At each end of a sealed linear stage, a steel strip 80 mm wide and 0.1 thick has to be held down on an end block whose top is 64.4 wide and reaches from 528 to 540 mm from the stage's middle. The block has two M3 threads at ±25 from the centreline, 535.5 from the middle, where the strip is slotted; the strip is drawn flat with 3 N and must stay so, and the top edge of a 3 mm end plate outside the block should be covered too. In a crash the carriage, which runs 1 mm above the stage's top, comes as far as 518, so the part has to stay beyond that; it will be wiped with isopropanol, and 1,200 are needed a year.

Holding a thin strip against 3 N takes only a straight bar and two screws. It is sawn from 15 × 3 mm flat bar in 6061-T6, drilled, countersunk and anodised, with no milling.

The 15 mm width spans the block's 12 and the end plate's 3, so it covers the joint between them and ends flush outside. Its inner edge at 528 stays 10 mm clear of the carriage even in a crash. At 82 long it reaches 1 mm past each edge of the strip, so no thin steel corner is left for a cloth to catch.

The heads are sunk for the same reason. A 6.8 mm countersink over a 3.4 mm hole is (6.8 − 3.4) / 2 = 1.7 deep, which leaves 1.3 of the 3 mm under the head.

CAD program (FreeCAD, mm):

```python
"""Strip clamp; x = 0 lies 535.5 mm from the stage's middle, y = 0 on its centreline, z = 0 on top of the strip."""

import FreeCAD as App
import Part
from FreeCAD import Vector


def row(count, pitch):
    return [(i - (count - 1) / 2) * pitch for i in range(count)]


SINK = {2: 4.6, 3: 6.8}  # 90 degree countersink: diameter
CLAMP_L, CLAMP_W, CLAMP_T, CLAMP_YS = 82, 15, 3, row(2, 50)
CLAMP_D = 3.4

clamp = Part.makeBox(CLAMP_W, CLAMP_L, CLAMP_T, Vector(-CLAMP_W / 2, -CLAMP_L / 2, 0))
for y in CLAMP_YS:
    clamp = clamp.cut(Part.makeCylinder(CLAMP_D / 2, CLAMP_T, Vector(0, y, 0)))
    sink = SINK[3] / 2
    clamp = clamp.cut(Part.makeCone(0, sink, sink, Vector(0, y, CLAMP_T - sink)))

result = clamp.removeSplitter()
Part.show(result)
```
